On the tail of a floor robot, the user slides this knob to switch the machine on and off. A bought slide switch sits behind the wall. Its 3.9 mm square stem comes out through a slot 6.9 mm wide and 4.6 mm high, and ends 3.3 mm outside the wall. From the slot's middle the stem moves 1.1 mm to each side.

The knob is fixed to the stem for good and must hide the slot in both positions without rubbing on the wall, which is curved to a 135 mm radius. It should stand out no more than 6 mm, since the robot also backs into things. A fingertip pushes with about 2 N. The production rate is 100,000 a year.

The knob has to cover a 6.9 mm slot while it moves 2.2 mm, so it is 13.5 mm long and 7 mm high. At both ends of travel more than 1 mm still overlaps the slot's edge.

It is 4.6 mm deep. A 3.95 mm square socket, 3 mm deep, takes the stem with room for a film of glue. The stem's end meets the socket's floor, which sets the knob's back 0.3 mm off the wall and keeps it from rubbing. It then stands 4.9 mm proud.

The outer 2 mm slope at 25°, so a finger finds the edge and the knob slides off things it meets. The socket lies 0.9 mm off the knob's middle. A second pocket takes out material on the longer side. Left solid, the other end would be about 3.9 mm thick. That is more than twice the 1.2 to 1.8 mm of the other walls, so this end would sink on the outside and hold up the moulding while it cools. It therefore has a pocket from the back too, 1 mm long, 3.6 mm high and 2.8 mm deep, which starts 1.2 mm from the socket and leaves about 1.6 mm at the knob's end.

The part is moulded in ABS and parted at its back, so all three pockets release in one straight pull.

The model, in FreeCAD:

```python
"""Switch knob. Origin on its back; z points out of the tail."""

import math

import FreeCAD as App
import Part
from FreeCAD import Vector

DRAFT = 1.0
GLUE_GAP = 0.1
KNOB, KNOB_OFF = (13.5, 4.6, 7), -2
SWITCH_TRAVEL = 2.2
STEM = 3.9


def box(x, y, width, depth, r, z=0):
    """A closed outline with rounded corners, centred on (x, y)."""
    x0, x1 = x - width / 2, x + width / 2
    y0, y1 = y - depth / 2, y + depth / 2
    up = Vector(0, 0, 1)
    return Part.Wire([
        Part.makeLine(Vector(x0 + r, y0, z), Vector(x1 - r, y0, z)),
        Part.makeCircle(r, Vector(x1 - r, y0 + r, z), up, 270, 360),
        Part.makeLine(Vector(x1, y0 + r, z), Vector(x1, y1 - r, z)),
        Part.makeCircle(r, Vector(x1 - r, y1 - r, z), up, 0, 90),
        Part.makeLine(Vector(x1 - r, y1, z), Vector(x0 + r, y1, z)),
        Part.makeCircle(r, Vector(x0 + r, y1 - r, z), up, 90, 180),
        Part.makeLine(Vector(x0, y1 - r, z), Vector(x0, y0 + r, z)),
        Part.makeCircle(r, Vector(x0 + r, y0 + r, z), up, 180, 270),
    ])


def pad(width, depth, r, z0, z1, draft):
    """A rounded block from z0 to z1, narrowing by the draft."""
    inset = (z1 - z0) * math.tan(math.radians(draft))
    bottom = box(0, 0, width, depth, r, z0)
    top = box(0, 0, width - 2 * inset, depth - 2 * inset, r - inset, z1)
    return Part.makeLoft([bottom, top], True, True)


def pocket(outline, depth):
    return Part.Face(outline).extrude(Vector(0, 0, depth))


knob = pad(KNOB[0], KNOB[2], 1.5, 0, KNOB[1] - 2, DRAFT)
knob = knob.fuse(pad(KNOB[0] - 0.1, KNOB[2] - 0.1, 1.45, KNOB[1] - 2, KNOB[1], 25)).removeSplitter()

stem = STEM + GLUE_GAP / 2
stem_x = -SWITCH_TRAVEL / 2 - KNOB_OFF
knob = knob.cut(Part.makeBox(stem, stem, KNOB[1] - 1.6, Vector(stem_x - stem / 2, -stem / 2, 0)))
for outline in (box(-3.7, 0, 2.8, 3.6, 0.5), box(4.6, 0, 1, 3.6, 0.4)):  # solid ends would sink
    knob = knob.cut(pocket(outline, KNOB[1] - 1.8))

result = knob
Part.show(result)
```
